The open sides of a cable drum each have a hub disc, an outer ring, and eight of these parts between them, 45° apart.

- Hub disc: steel, 146 mm across and 8 mm thick.
- Outer ring: 7 mm steel rod, with its centre line at radius 230 mm. Disc and ring share one middle plane.
- On one side, 1.5 mm sheet is joined between neighbouring parts out to radius 140 mm.
- A brake caliper stands 5 mm outside that middle plane.
- Cable laid at a slant pushes sideways with 35 N at radius 200 mm.
- Wet cable, sewage, grit.
- 4800 a year, so each second of work counts.

At 4800 a year the cheapest shape is a plain length of round rod, sawn square at both ends and welded in a jig. Mild steel welds to disc and ring, and the finished cage is painted.

The rod is 7 mm, the same stock as the ring. As a cantilever from the disc it bends with 35 N × 127 mm = 4.4 N m. With a section modulus of 33.7 mm³ that is 132 MPa, under the 235 MPa yield even without help from the ring. It also leaves 1.5 mm to the caliper.

The length is 153.5 mm, from the disc's edge at 73 mm to the ring's inner side at 226.5 mm. The ends aren't coped: the weld fills the small gaps at the round ring.

The part in build123d (millimetres):

```python
"""Spoke."""

import math
from build123d import *

RIM_R = 230
CAGE_ROD = 7
DISC_D = 146


def sin(a):
    return math.sin(math.radians(a))


def tan(a):
    return math.tan(math.radians(a))


def path(points, closed=False):
    """Edges through the points. (point, r) rounds that corner; [point] is a point on an arc between its neighbours."""
    spots = [Vector(*p[0]) if isinstance(p[0], (tuple, Vector)) else Vector(*p) for p in points]
    stations = []
    for k, (p, at) in enumerate(zip(points, spots)):
        if isinstance(p, list):
            stations.append((at, True))
        elif isinstance(p, tuple) and isinstance(p[0], (tuple, Vector)) and p[1]:
            back, on = (spots[k - 1] - at).normalized(), (spots[(k + 1) % len(spots)] - at).normalized()
            half = back.get_angle(on) / 2
            stations += [(at + back * (p[1] / tan(half)), False), (at + (back + on).normalized() * (p[1] / sin(half) - p[1]), True), (at + on * (p[1] / tan(half)), False)]
        else:
            stations.append((at, False))
    stations += stations[:1] * closed
    edges = []
    for k, (at, on_arc) in enumerate(stations[1:], 1):
        if on_arc:
            edges.append(Edge.make_three_point_arc(stations[k - 1][0], at, stations[k + 1][0]))
        elif not stations[k - 1][1] and (at - stations[k - 1][0]).length > 1e-6:
            edges.append(Edge.make_line(stations[k - 1][0], at))
    return edges


def outline(points, plane=Plane.XY):
    """A face through (x, y) points; (x, y, r) is a rounded corner, [x, y] a point on an arc."""
    face = Face(Wire(path([[tuple(p)] if isinstance(p, list) else (p[:2], p[2]) if len(p) > 2 else p for p in points], closed=True)))
    return plane * (face if face.normal_at().Z > 0 else -face)


def turned(*points, mode=Mode.ADD):
    """Revolves a half section of (radius, z) points about z."""
    revolve(outline(points, Plane.XZ), Axis.Z, mode=mode)


def stepped(*steps, bore=0, edge=0.4, mode=Mode.ADD):
    """A round body of (diameter, from, to) steps along z, with a lead-in at both ends."""
    points = [p for d, z0, z1 in steps for p in ((d / 2, z0), (d / 2, z1))]
    (r0, z0), (r1, z1) = points[0], points[-1]
    ends = ([(r0 - edge, z0), (r0, z0 + edge)], [(r1, z1 - edge), (r1 - edge, z1)]) if edge else (points[:1], points[-1:])
    turned((bore / 2, z0), *ends[0], *points[1:-1], *ends[1], (bore / 2, z1), mode=mode)


with BuildPart() as spoke:
    stepped((CAGE_ROD, DISC_D / 2, RIM_R - CAGE_ROD / 2), edge=0)

result = spoke.part
```
